This is the body of a telephone jack that snaps into a panel. Sizes are in mm, rearward (y) and up (z) from the middle of the face's lower edge.

- Panel: opening 14.7 x 19.3, sheet to 1.6; face 14.5 x 16.0. One finger frees it.
- Plug: 9.65 x 6.6, underside at z 5.4, front stopping at y 8.6. Its latch passes steps 6.3 and 4.15 wide and catches at y 2.4.
- Board from behind: 19.4 wide, 1.6 thick ±10%, underside z 1.3, end y 30.5. A fork 11.6 wide reaches y 1.6; slots beside it, 1.8 wide, run to y 15.5. The full width starts at y 12.1.
- On the board: contact carrier 11.4 wide to z 5.4, with a comb 10 wide to z 10.3 at y 9.8 to 11.6; terminals 18.1 across from y 15.3 back, but 16.4 below z 4.8. The contact springs, 5.6 wide in all, bend forward to y 1.3. Solder tails reach down to z 0.5 from y 19.4 back, within 2.8 of the middle and at 5.95 each side of it.
- Rear cover: hooks catch at y 17, z 1.3 to 2.7, 20.7 apart. Its sides, 21.9 apart, start at y 15.2 and span z -1.4 to 5.5. Its rear wall, from y 30.7, rises to z 2.9; a shelf 6.6 wide reaches under the board to y 29.7.
- Loads: cord 50 N; 100 N down at y 28.6.
- White, V-0, 1,000,000 a year; two mould slides at most.

One moulding has to guide a plug, grip a panel and carry a punch-down blow. PC-ABS V0 suits a latch that bends. The mould opens along the plug's axis with 0.5 degree of draft, and a slide each side forms the cover's seat and window.

A ridge 1.7 high holds the panel's upper edge. The latch below is about 19 long and thickens from 1.6 to 1.9 toward its root. A pad stops it after 1.8 of lift, at 1.5 x 1.75 x 1.8 / 19² = 1.3% strain.

Two lips, 2.4 deep, catch the plug's latch; ribs at y 8.6 stop the plug.

The board runs in grooves 1.8 high, so the thickest board, 1.76, still enters. Its edges rest on level lands. For a blow far behind the panel, braces tie tray to nose, and the nose's walls run through them as webs 1.25 thick, in the board's slots.

The model, in CadQuery:

```python
"""Housing. Origin: the middle of the nose's lower front edge."""

import cadquery as cq
from math import radians, tan

DRAFT, PLAY, EDGE_R = 0.5, 0.05, 0.25
NOSE_W, NOSE_H, NOSE_R = 14.5, 16, 0.4
CATCH_Y, SHOULDER_Y, BACK_Y = 8.2, 10, 12.8  # the panel lies between the first two
RIDGE_L, RIDGE_H, LAND = 2.9, 1.7, 0.4
EARS_W, EAR_Z = 18.8, 14.7
LATCH_W, LATCH_T, LATCH_Z, BARB_H = 12.2, 1.6, -3.8, 1
TIP_Y, TIP_T = 5.3, 0.25  # the tip is level with the arm's top, so that its ramp rides over a panel's sharp edge
ROOT_Y, ROOT_T, ROOT_Z, ROOT_R = 27.5, 2.5, -1.75, 0.4  # the arm thickens toward its root
GAP_W, GAP_TOP = 12.3, -0.85  # room for the latch to rise
PAD_Z = -0.4  # a pad under the nose stops the latch while the ridge still holds the panel
PLUG_W, SILL_Z, ROOF_Z, SILL_Y, LEAD_IN = 10, 5.4, 12.25, 1.6, 0.25
STEP_W, STEP_Z, STEP_R, NOTCH_W, NOTCH_Z, LIP_Y = 6.3, 13.7, 0.4, 4.15, 15.25, 2.4
NOTCH_ROOF_Z = 14.9  # lower than at the mouth, for a wall that fills
STOP_X, STOP_Y, STOP_END, STOP_Z = 4.1, 8.6, 9.6, 11.3  # the plug's front meets these ribs, 6.2 behind the lips
EASE = 0.15  # the rooms further in are wider, so that no step meets the plug
CHANNEL_W, CHANNEL_Z0, CHANNEL_Z1 = 12, 1.2, 5.7  # takes the board's fork, and shuts the carrier in
NICHE_Y, NICHE_Z = 1.1, 4.7  # room under the sill for the springs' return bends
POCKET_W, POCKET_X, POCKET_Y, POCKET_Z0, POCKET_Z1 = 1.7, 5.2, 1.3, 13.4, 14.9  # cores out the upper corners
TRAY_W, TRAY_Z0, TRAY_Z1, REAR_Y, INSIDE_W = 22.8, -1.4, 6.3, 31.9, 19.9
RECESS_X, RECESS_D, RECESS_RIM = 9, 1, 1.2
WINDOW_Z0, WINDOW_Z1, WINDOW_X, SEAT_X = 1.15, 2.85, 10.5, 10.9
WINDOW_Y = 17  # the edge that the cover's hooks catch
FLOOR_Z, LEDGES_W, GROOVE_Y, GROOVE_Z = 0.15, 18.1, 11.9, 3.1  # narrow level lands take the edges of the thickest board
KEEPERS_W, KEEPER_Z0, KEEPER_Z1 = 16.9, 3.3, 4.55  # a keeper over each groove stiffens the wall
BRACE_Y, BRACE_Z = 15, 5.8  # braces tie the tray's walls to the nose against the punch-down blow
APRON_W = 12.2  # runs into the braces
RIB_X, RIB_W, APRON_Y = 4.25, 1.6, 18  # the floor is thick as far as the first tails, and ribbed from there to the latch's root
COVER_Y = 15.2
COVER_Z1 = 5.5
BOARD_Z = 1.3
BOARD_W = 19.4
BOARD_END = 30.5
BAY_W = 6.2
COMB_W = 10
LOWEST = LATCH_Z - BARB_H


def bar_end(width, height, radius=0):
    """A rectangle, with round corners if it has a radius."""
    end = cq.Sketch().rect(width, height)
    return end.vertices().fillet(radius).reset() if radius else end


def drafted(width, z0, z1, y0, y1, x=0, radius=0):
    """A bar that has these sizes at y0 and narrows by the draft toward y1."""
    inset = abs(y1 - y0) * tan(radians(DRAFT))
    near = bar_end(width, z1 - z0, radius)
    far = bar_end(width - 2 * inset, z1 - z0 - 2 * inset, radius - inset if radius else 0)
    return (
        cq.Workplane("XZ", origin=(x, y0, (z0 + z1) / 2))
        .placeSketch(near, far.moved(cq.Location((0, 0, y0 - y1))))
        .loft()
    )


def block(x0, x1, y0, y1, z0, z1):
    """A square block between these faces."""
    return cq.Workplane("XY", origin=(x0, y0, z0)).box(x1 - x0, y1 - y0, z1 - z0, centered=False)


def both_sides(shape):
    return shape.mirror("YZ", union=True)


def nose_rooms():
    """What is hollow in the housing's nose, seen from behind."""
    return [
        drafted(CHANNEL_W, CHANNEL_Z0, CHANNEL_Z1, BACK_Y, SILL_Y),  # board and carrier
        drafted(BAY_W, CHANNEL_Z0 + EASE, NICHE_Z, SILL_Y, NICHE_Y),  # the springs' return bends
        drafted(COMB_W + 3 * EASE, SILL_Z, ROOF_Z + EASE, BACK_Y, STOP_END),  # the comb
        drafted(STEP_W + EASE, STOP_Z, NOTCH_ROOF_Z + PLAY, BACK_Y, LIP_Y),  # the plug's latch, behind the lips
        both_sides(drafted(POCKET_W, POCKET_Z0, POCKET_Z1, BACK_Y, POCKET_Y, x=POCKET_X, radius=NOSE_R)),
    ]


def front_rooms():
    """The gap over the housing's latch, and the recesses in its shoulders."""
    ends = []
    for y, z0, z1 in ((CATCH_Y, LATCH_Z + LATCH_T, PAD_Z), (ROOT_Y, ROOT_Z, GAP_TOP)):
        end = cq.Sketch().rect(GAP_W - 2 * (y - CATCH_Y) * tan(radians(DRAFT)), z1 - z0)
        ends.append(end.moved(cq.Location((0, (z0 + z1) / 2, -y))))
    gap = cq.Workplane("XZ").placeSketch(*ends).loft()
    return [
        gap.faces(">Y").edges("|X").fillet(ROOT_R),
        both_sides(block(RECESS_X, TRAY_W / 2, SHOULDER_Y, SHOULDER_Y + RECESS_D, TRAY_Z0 + RECESS_RIM, TRAY_Z1 - RECESS_RIM)),
    ]


def side_rooms(out):
    """The cover's seat and the window beside the board on the housing's right, open as far as x = out."""
    return [
        block(SEAT_X, out, COVER_Y - EASE, REAR_Y, TRAY_Z0, COVER_Z1 + EASE),
        block(BOARD_W / 2, out, GROOVE_Y, WINDOW_Y, WINDOW_Z0, WINDOW_Z1),
        block(WINDOW_X, out, SHOULDER_Y + RECESS_D, GROOVE_Y, WINDOW_Z0, WINDOW_Z1),
    ]


def mouth(notch_z, wider=0):
    """The stepped outline of the plug cavity on the housing's face; the lips' corners are round."""
    x0, x1, x2 = (width / 2 + wider for width in (PLUG_W, STEP_W, NOTCH_W))
    z0, z1, z2 = (top + wider for top in (ROOF_Z, STEP_Z, notch_z))
    right = [(x0, SILL_Z - wider), (x0, z0), (x1, z0), (x1, z1), (x2, z1), (x2, z2)]
    left = [(-x, z) for x, z in reversed(right)]
    lips = cq.selectors.BoxSelector((-x1 - 0.1, z0 - 0.1, -1), (x1 + 0.1, z0 + 0.1, 1))
    return cq.Sketch().polygon(right + left + right[:1]).vertices(lips).fillet(STEP_R - wider).reset()


def mouth_room(notch_z, wider, depth, taper):
    """The room behind the mouth's outline, narrowing inward by the taper."""
    inner = mouth(notch_z, wider - depth * tan(radians(taper)))
    return (
        cq.Workplane("XZ")
        .placeSketch(mouth(notch_z, wider), inner.moved(cq.Location((0, 0, -depth))))
        .loft()
    )


# Nose, straight where the panel sits, and the ears behind the panel
housing = drafted(NOSE_W, 0, NOSE_H, CATCH_Y, 0, radius=NOSE_R).faces("<Y").edges().fillet(EDGE_R)
housing = housing.union(
    cq.Workplane("XZ", origin=(0, CATCH_Y, NOSE_H / 2))
    .placeSketch(bar_end(NOSE_W, NOSE_H, NOSE_R))
    .extrude(CATCH_Y - SHOULDER_Y)
)
housing = housing.union(drafted(NOSE_W, 0, NOSE_H, SHOULDER_Y, BACK_Y))
housing = housing.union(drafted(EARS_W, EAR_Z, NOSE_H, SHOULDER_Y, BACK_Y, radius=EDGE_R))

# Tray, with a keeper, a brace and a groove for the board each side, and a ribbed floor
brace_w = WINDOW_X - CHANNEL_W / 2
housing = housing.union(drafted(TRAY_W, TRAY_Z0, TRAY_Z1, SHOULDER_Y, REAR_Y, radius=EDGE_R))
for width, z0, z1 in ((INSIDE_W, KEEPER_Z1, NOSE_H), (KEEPERS_W, BOARD_Z, NOSE_H), (LEDGES_W, FLOOR_Z, KEEPER_Z0)):
    housing = housing.cut(drafted(width, z0, z1, REAR_Y, BACK_Y, radius=EDGE_R))
housing = housing.union(both_sides(drafted(brace_w, 0, BRACE_Z, BACK_Y, BRACE_Y, x=(CHANNEL_W + brace_w) / 2)))
housing = housing.union(drafted(APRON_W, 0, CHANNEL_Z0, BACK_Y, APRON_Y))
housing = housing.union(both_sides(drafted(RIB_W, 0, CHANNEL_Z0, BACK_Y, BOARD_END, x=RIB_X)))
groove = (
    block(-TRAY_W, TRAY_W, GROOVE_Y, REAR_Y, BOARD_Z, GROOVE_Z)
    .intersect(drafted(INSIDE_W, 0, NOSE_H, REAR_Y, GROOVE_Y))
    .cut(drafted(NOSE_W, 0, NOSE_H, GROOVE_Y, REAR_Y))  # the nose's walls run on through the braces as webs
)
housing = housing.cut(groove)
housing = housing.cut(block(-TRAY_W, TRAY_W, BOARD_END, REAR_Y, LOWEST, GROOVE_Z))
for room in side_rooms(TRAY_W):
    housing = housing.cut(both_sides(room))

# Latch: an arm under the tray, rooted at the rear; what the gap leaves under the nose is its stop
arm = drafted(LATCH_W, LATCH_Z, EASE, CATCH_Y, ROOT_Y + ROOT_T)
housing = housing.union(arm.faces(">Y").edges("<Z").fillet(2 * ROOT_R))
for room in front_rooms():
    housing = housing.cut(room)

# The latch's barb, and the fixed ridge on top
top = LATCH_Z + LATCH_T
barb = (
    cq.Workplane("YZ")
    .polyline([(CATCH_Y, LOWEST), (CATCH_Y, top), (TIP_Y, top - PLAY / 2), (TIP_Y, top - TIP_T), (CATCH_Y - TIP_T, LOWEST)])
    .close()
    .extrude(LATCH_W / 2, both=True)
)
ridge = (
    cq.Workplane("YZ")
    .polyline([(CATCH_Y - RIDGE_L, NOSE_H - PLAY), (CATCH_Y, NOSE_H - PLAY), (CATCH_Y, NOSE_H + RIDGE_H),
               (CATCH_Y - LAND, NOSE_H + RIDGE_H)])
    .close()
    .extrude(LATCH_W / 2, both=True)
)
housing = housing.union(barb).union(ridge)

# Plug cavity, with its stepped notch, lead-in and stops
housing = housing.cut(drafted(PLUG_W, SILL_Z, ROOF_Z, 0, STOP_END))
housing = housing.cut(mouth_room(NOTCH_ROOF_Z, 0, LIP_Y, DRAFT))
housing = housing.cut(mouth_room(NOTCH_Z, LEAD_IN, NOTCH_Z + LEAD_IN + PLAY - NOTCH_ROOF_Z, 45))
housing = housing.union(both_sides(block(STOP_X, PLUG_W / 2, STOP_Y, STOP_END, SILL_Z, STOP_Z)))
for room in nose_rooms():
    housing = housing.cut(room)

result = housing
```
